This is the fixed foot of a 43 kg table-top robot arm, 500 a year, used indoors at IP54. From the middle of the table face (x forward, z up), it carries a reducer on a face at z = 218 (flange Ø142, body Ø115, twelve M5 on Ø130). A motor plate hangs from a face at z = 158 by four M5 at x = −70 ± 28, y = ±44.5, with the motor reaching down to z = 30. A 120 × 180 mm connector plate closes the rear at x = −178, centred at z = 101, with six M4 at y = ±54 and 0 or ±80 mm from its centre. A stop block sits at x = −127, z = 204 on two M10 at y = ±21. A 2 mm bottom plate closes the underside from a face at z = 5.5, with five M4 on Ø185 at 0, ±60 and ±120° from the front and two at x = −166, y = ±30. An earth lead is held by one M4 under a bare face inside, at x = 0, y = 74, z = 30.

The reducer brings 300 N m of twist and 300 N m of tilt, and a crash puts up to 11 kN sideways on the stop, 50 mm over its seat. The arm turns above z = 234, cables fill the inside, and the footprint may be 250 × 370 mm.

The base is a hollow housing with seats at six heights, so I sand-cast it in A356 on its side and mill it from below and above. Walls are 5.5 mm, with draft, and machined faces get 2.5 mm of stock.

A round body of about 220 mm carries the reducer. Its deck is 11 mm thick, which gives the M5 threads two diameters, and the 115 mm bore is H7 to centre the unit. A box 128 mm wide runs back to the connector plate. Two rails hold the motor plate, and thick bosses under the stop take M10 threads 17 mm deep.

The foot is 208 mm square. Its four 11 mm holes on a 172 mm square lie outside the round body, so a key reaches the bolts from above. Under 300 N m of tilt, two bolts 190 mm from the far edge carry about 0.8 kN each. Two 6 mm dowel holes fix its place. A hatch in the underside opens the room for cables.

CAD program (CadQuery, mm):

```python
"""Base."""

import math
import cadquery as cq

FAR, NEAR = 1, -1
DRAFT = 1.5  # degrees, castings and mouldings
STOCK = 2.5  # on cast faces that are machined
WALL = 5.5
LEAD = 0.5  # lead-in chamfers
DOWEL = (4, 5, 3)  # the pin that clocks a reducer's flange or output: diameter, length in the link, length in the reducer
ZERO_MARK = (3, 2)  # a pair of these holes stands in line across each joint at its zero
PITCH = {3: 0.5, 4: 0.7, 5: 0.8, 6: 1, 8: 1.25, 10: 1.5, 12: 1.75}
CLEAR = {3: 3.4, 4: 4.5, 5: 5.5, 6: 6.6, 8: 9, 10: 11}


class Gear:
    """A flat hat-type strain wave unit. Z runs from input to output; z = 0 is the flange's face on the output side."""

    def __init__(self, flange, body):
        self.flange = flange  # diameter, thickness, bolt circle, screws, thread
        self.body = body


class Belt:
    """An HTD belt on two equal pulleys."""

    def __init__(self, pitch, length, teeth):
        self.pitch = pitch
        self.length = length
        self.teeth = teeth

    @property
    def centres(self):
        return (self.length - self.teeth * self.pitch) / 2


GEAR1 = Gear((142, 8, 130, 12, 5), 115)
BELT1 = Belt(5, 340, 40)
BASE_TOP, BASE_R, FOOT_R = 232, 110, 107
FOOT_HALF, FOOT_CORNER, FOOT_TOP, FLARE_TOP = 104, 18, 20, 80
FOOT_BOLTS, FOOT_DOWELS = 172, [(92, -66), (92, 66)]
BOX_REAR, BOX_HALF, BOX_TOP, BOX_EDGE = -178, 64, 202, 20
DECK, DECK_UNDER = 218, 207  # the J1 unit's seat
RAIL, RAIL_Y = 158, 38.5  # the J1 motor plate's seat
BOTTOM_SINK = 5.5
BOTTOM = [(0, 0, 98), (-90, 71.5, -12), (-161, 48.5, 11), (-161, -48.5, 11), (-90, -71.5, -12)]
BOTTOM_HATCH = [(0, 0, 87), (-85, 65, -12), (-149, 42, 11), (-149, -42, 11), (-85, -65, -12)]
REAR_Z = 101
REAR_HATCH = (96, 150)
STOP_X, STOP_Z, STOP_BLOCK, STOP_SCREWS = -127, 204, (26, 64, 20), [(0, -21), (0, 21)]  # J1's hard stop, 1.5 degrees past its range
BASE_EARTH = (0, 74, 30)  # the underside of a boss inside the base, over the bottom hatch


def band(circles, inset=0.0, at=cq.Plane.XY(), height=0.0):
    """The outline that runs anticlockwise round circles (x, y, r) on tangents; a negative r is a hollow."""
    rings = [(cq.Vector(x, y, 0), r - inset) for x, y, r in circles]
    runs = []
    for (a, ra), (b, rb) in zip(rings, rings[1:] + rings[:1]):
        turn = math.atan2((b - a).y, (b - a).x) - math.acos((ra - rb) / (b - a).Length)
        out = cq.Vector(math.cos(turn), math.sin(turn), 0)
        runs.append((a + out * ra, b + out * rb))
    start = runs[0][0]
    outline = cq.Workplane(at).workplane(offset=height).moveTo(start.x, start.y)
    for (_, q), (r, _) in zip(runs, runs[1:] + runs[:1]):
        outline = outline.lineTo(q.x, q.y).tangentArcPoint((r.x, r.y), relative=False)
    return outline.wire()


def slab(circles, levels):
    """A solid through the band round circles at levels (height, inset)."""
    return cq.Solid.makeLoft([band(circles, i, cq.Plane.XZ(), h).val() for h, i in levels], True)


def drafted(height, start=0.0, angle=None):
    """Levels of a solid that is widest on the parting plane and tapers to both sides."""
    lean = height * math.tan(math.radians(angle or DRAFT))
    return [(-height, start + lean), (0, start), (height, start + lean)]


def turned(profile, at=cq.Plane.XY()):
    """A solid of revolution about the plane's normal through points (r, z)."""
    solid = cq.Workplane("XZ").polyline(profile).close().revolve(360, (0, 0, 0), (0, 1, 0))
    return solid.val().moved(cq.Location(at))


def rod(d, z0, z1, spot=(0, 0)):
    return cq.Workplane("XY", origin=(*spot, z0)).circle(d / 2).extrude(z1 - z0).val()


def block(x, y, z):
    return cq.Workplane("XY", origin=(x[0], y[0], z[0])).box(x[1] - x[0], y[1] - y[0], z[1] - z[0], centered=False).val()


def oblong(w, h, r, x=0, y=0):
    """The circles of a rectangle with round corners."""
    return [(x + a * (w / 2 - r), y + b * (h / 2 - r), r) for a, b in ((1, -1), (1, 1), (-1, 1), (-1, -1))]


def between(x, z, r=3):
    return oblong(x[1] - x[0], z[1] - z[0], r, sum(x) / 2, sum(z) / 2)


def around(d, n, start=0.0):
    return [(d / 2 * math.cos(a := math.radians(start + 360 * k / n)), d / 2 * math.sin(a)) for k in range(n)]


def corners(w, h, x=0, y=0):
    return [c[:2] for c in oblong(w, h, 0, x, y)]


def prism(circles, z0, z1, at=cq.Plane.XY(), inset=0.0):
    return band(circles, inset, at, z0).extrude(z1 - z0).val()


def top(z, way=1, x=0, y=0):
    return cq.Plane((x, y, z), (1, 0, 0), (0, 0, way))


def flank(y, way, x=0, z=0):
    return cq.Plane((x, y, z), (1, 0, 0), (0, way, 0))


def front(x, way=1, y=0, z=0):
    return cq.Plane((x, y, z), (0, way, 0), (way, 0, 0))


def seen(spots, side):
    """Points (x, z) of a link as they lie on its far or near flank."""
    return [(s[0], -side * s[1], *s[2:]) for s in spots][::-side]


def joined(first, *rest):
    for one in rest:
        first = first.fuse(one)
    return first


class Seat:
    """A face, pocket or bore. at is its floor; shape is a diameter or the circles of a band."""

    def __init__(self, at, shape, height, fit=False):
        self.at = at
        self.shape = shape
        self.height = height
        self.fit = fit  # H7, with a lead-in at its mouth

    def solids(self):
        if isinstance(self.shape, list):
            return [prism(self.shape, 0, self.height, self.at)]
        r, h = self.shape / 2, self.height
        return [turned([(0, 0), (r, 0), *([(r, h - LEAD), (r + LEAD + 0.2, h + 0.2), (0, h + 0.2)] if self.fit else [(r, h), (0, h)])], self.at)]


class Holes:
    """Holes from the plane at. kind: "drill", "tap", "ream" or "flat" (a counterbore); through holes go right through a wall of that depth."""

    def __init__(self, at, spots, d, depth, kind="drill", through=False, above=0.5):
        self.at = at
        self.spots = spots
        self.d = d
        self.depth = depth
        self.kind = kind
        self.through = through
        self.above = above  # metal that may stand over the plane

    @property
    def pitch(self):
        return PITCH[self.d]

    @property
    def core(self):
        return round(self.d - self.pitch, 1) if self.kind == "tap" else self.d

    @property
    def full(self):
        """How deep the last tool goes."""
        return self.depth + (2 * self.pitch + 0.1 if self.kind == "tap" else 0.6) * self.through

    @property
    def drilled(self):
        return self.full + (1.5 * self.pitch + 0.1 if self.kind == "tap" else 0.6 * (self.kind == "ream"))

    def solids(self):
        point = 0 if self.kind == "flat" else self.core / 2 * math.tan(math.radians(20))
        step = [(self.d / 2, -self.full), (self.core / 2, -self.full)] if self.kind == "tap" else []
        one = turned([(0, self.above), (self.d / 2, self.above), *step, (self.core / 2, -self.drilled), (0, -self.drilled - point)])
        return [one.moved(cq.Location(self.at) * cq.Location(cq.Vector(x, y, 0))) for x, y in self.spots]


def machine(part, features):
    """Cuts the features from the part."""
    for feature in features.values():
        part = part.cut(*feature.solids())
    return part


def bolt_circle(at, flange, depth):
    """Through holes on the circle of a flange (diameter, thickness, circle, screws, thread)."""
    return Holes(at, around(flange[2], flange[3]), flange[4], depth, "tap", True)


def flange_dowel(flange, start=0.0):
    """The spot of a flange's pin, between two of its screws."""
    return around(flange[2], 1, start + 180 / flange[3])


def dowel_hole(at, spots):
    return Holes(at, spots, DOWEL[0], DOWEL[1], "ream")


def zero_mark(at):
    return Holes(at, [(0, 0)], *ZERO_MARK, above=1.5)


MOTOR1_X = -BELT1.centres
PLATE1_SLOTS = corners(56, 89)
REAR = front(BOX_REAR, -1, z=REAR_Z)


def base_mould():
    """The casting's outer body, its room and its core prints."""
    low = -STOCK - 4
    flare = (
        cq.Workplane("XZ")
        .moveTo(1.45 * FOOT_HALF, FOOT_TOP - 4)
        .threePointArc((118, 33), (FOOT_R - 2, FLARE_TOP))
        .lineTo(0, FLARE_TOP)
        .lineTo(0, low)
        .lineTo(1.45 * FOOT_HALF, low)
        .close()
        .revolve(360, (0, 0, 0), (0, 1, 0))
        .val()
    )
    plan = oblong(2 * FOOT_HALF, 2 * FOOT_HALF, FOOT_CORNER)
    plan = [plan[0], (FOOT_HALF - 28, 0, 30), plan[1], plan[2], (28 - FOOT_HALF, 0, 30), plan[3]]
    box = [(BOX_HALF - 5, -20, 5), (BOX_HALF - BOX_EDGE, BOX_TOP - BOX_EDGE - 1, BOX_EDGE), (0, BOX_TOP - 30, 30.5), (BOX_EDGE - BOX_HALF, BOX_TOP - BOX_EDGE - 1, BOX_EDGE), (5 - BOX_HALF, -20, 5)]
    pad = slab(between((STOP_X - 15, -100), (190, STOP_Z + STOCK + 1)), drafted(STOP_BLOCK[1] / 2 + 3))
    outer = joined(
        turned([(0, low - 1), (FOOT_R, low - 1), (BASE_R, BASE_TOP + 8), (0, BASE_TOP + 8)]),
        flare.intersect(prism(plan, low - 2, FLARE_TOP + 1)).clean(),
        prism(box, BOX_REAR - 8, -70, front(0)),
        pad,
    )
    outer = outer.intersect(slab(between((BOX_REAR - STOCK - 1, 150), (-STOCK - 1.5, BASE_TOP + STOCK + 1.5), 2.5), drafted(BASE_R + 2, angle=1.1))).clean()
    r = FOOT_R - WALL
    room = joined(
        turned([(0, 15), (r - 7, 15), (r, 24), (r + 2.5, DECK_UNDER - 8), (r - 5, DECK_UNDER), (0, DECK_UNDER)]),
        prism([(y, max(z, 20), c) for y, z, c in [(BOX_HALF - 10, 0, 10), *box[1:4], (10 - BOX_HALF, 0, 10)]], BOX_REAR + 11, -60, front(0), WALL),
    )
    room = room.cut(*[block((MOTOR1_X - 34, MOTOR1_X + 34), sorted((s * RAIL_Y, s * BASE_R)), (RAIL - STOCK, RAIL + 9)) for s in (FAR, NEAR)])
    room = room.cut(block((STOP_X - 3, STOP_X + 3), (-BOX_HALF, BOX_HALF), (188, 210))).cut(*[rod(18, 187, 210, spot=(STOP_X, y)) for _, y in STOP_SCREWS])
    room = room.cut(slab(between((BASE_EARTH[0] - 7, BASE_EARTH[0] + 7), (BASE_EARTH[2] - STOCK, BASE_EARTH[2] + 13), 5), [(7 - BASE_EARTH[1], 0), (-FOOT_R, -1)]))
    seat = GEAR1.flange[0] / 2 + 3
    dish = turned([(0, DECK + STOCK), (seat, DECK + STOCK), (seat + 7, DECK - 4), (r - 3, DECK - 4), (r + 2, DECK + 1), (r + 2, BASE_TOP + 30), (0, BASE_TOP + 36)])
    under = joined(prism(BOTTOM_HATCH, -10, 26), slab(between((-172, 100), (-34, -5)), drafted(100, angle=1.1)))
    rear = joined(prism(oblong(*REAR_HATCH, 12), -16, 8, REAR), slab(between((BOX_REAR - 30, BOX_REAR - 2.8), (REAR_Z - 80, REAR_Z + 80)), drafted(52, angle=1.1)))
    return outer, joined(room, rod(GEAR1.body - 2 * STOCK, 200, 230)), [dish, under, rear]


BASE_CUTS = {
    "foot": Seat(top(0, -1), oblong(420, 330, 45, -35), 8),
    "bottom plate's seat": Seat(top(BOTTOM_SINK, -1), seen(BOTTOM, FAR), BOTTOM_SINK + 1),
    "bottom plate's threads": Holes(top(BOTTOM_SINK, -1), [*around(185, 6, -120)[:5], (-166, 30), (-166, -30)], 4, 7, "tap"),
    "dowel holes": Holes(top(0, -1), FOOT_DOWELS, 6, 9, "ream"),
    "bolt holes": Holes(top(0, -1), corners(FOOT_BOLTS, FOOT_BOLTS), CLEAR[10], 42, through=True),
    "earth seat": Seat(top(BASE_EARTH[2], -1, *BASE_EARTH[:2]), 24, STOCK + 1),  # it stays bare of paint
    "earth thread": Holes(top(BASE_EARTH[2], -1, *BASE_EARTH[:2]), [(0, 0)], 4, 8, "tap"),
    "motor rails": Seat(top(RAIL, -1, MOTOR1_X), oblong(122, 106, 32, 2), STOCK + 1),
    "motor threads": Holes(top(RAIL, -1, MOTOR1_X), PLATE1_SLOTS, 5, 9, "tap", True),
    "rim": Seat(top(BASE_TOP), 330, 8),
    "gear seat": Seat(top(DECK), GEAR1.flange[0] + 20, 6),
    "gear bore": Seat(top(DECK_UNDER - 1), GEAR1.body, DECK - DECK_UNDER + 1, True),
    "gear threads": bolt_circle(top(DECK), GEAR1.flange, DECK - DECK_UNDER),
    "gear dowel": dowel_hole(top(DECK), flange_dowel(GEAR1.flange)),
    "J1 mark": zero_mark(flank(BASE_R, FAR, z=BASE_TOP - 6)),
    "stop seat": Seat(top(STOP_Z, x=STOP_X - 8.5), oblong(46, 80, 11), 6),
    "stop threads": Holes(top(STOP_Z, x=STOP_X), STOP_SCREWS, 10, 17, "tap", True),
    "bolt seats": Holes(top(FOOT_TOP), corners(FOOT_BOLTS, FOOT_BOLTS), 20, 0, "flat", above=FLARE_TOP),
    "rear face, lower half": Seat(top(REAR_Z + 1, -1), between((BOX_REAR - 23, BOX_REAR), (-85, 85), 11), REAR_Z + 8),
    "rear face, upper half": Seat(top(REAR_Z - 1), between((BOX_REAR - 23, BOX_REAR), (-85, 85), 11), BOX_TOP - REAR_Z + 8),
    "rear threads": Holes(REAR, [(x, y) for x in (-54, 54) for y in (-80, 0, 80)], 4, 8.5, "tap"),
}


def raw(mould):
    """A link as it is cast."""
    outer, room, prints = mould
    for core in (room, *prints):
        outer = outer.cut(core)
    return outer


base = machine(raw(base_mould()), BASE_CUTS)

result = cq.Workplane(obj=base)
```
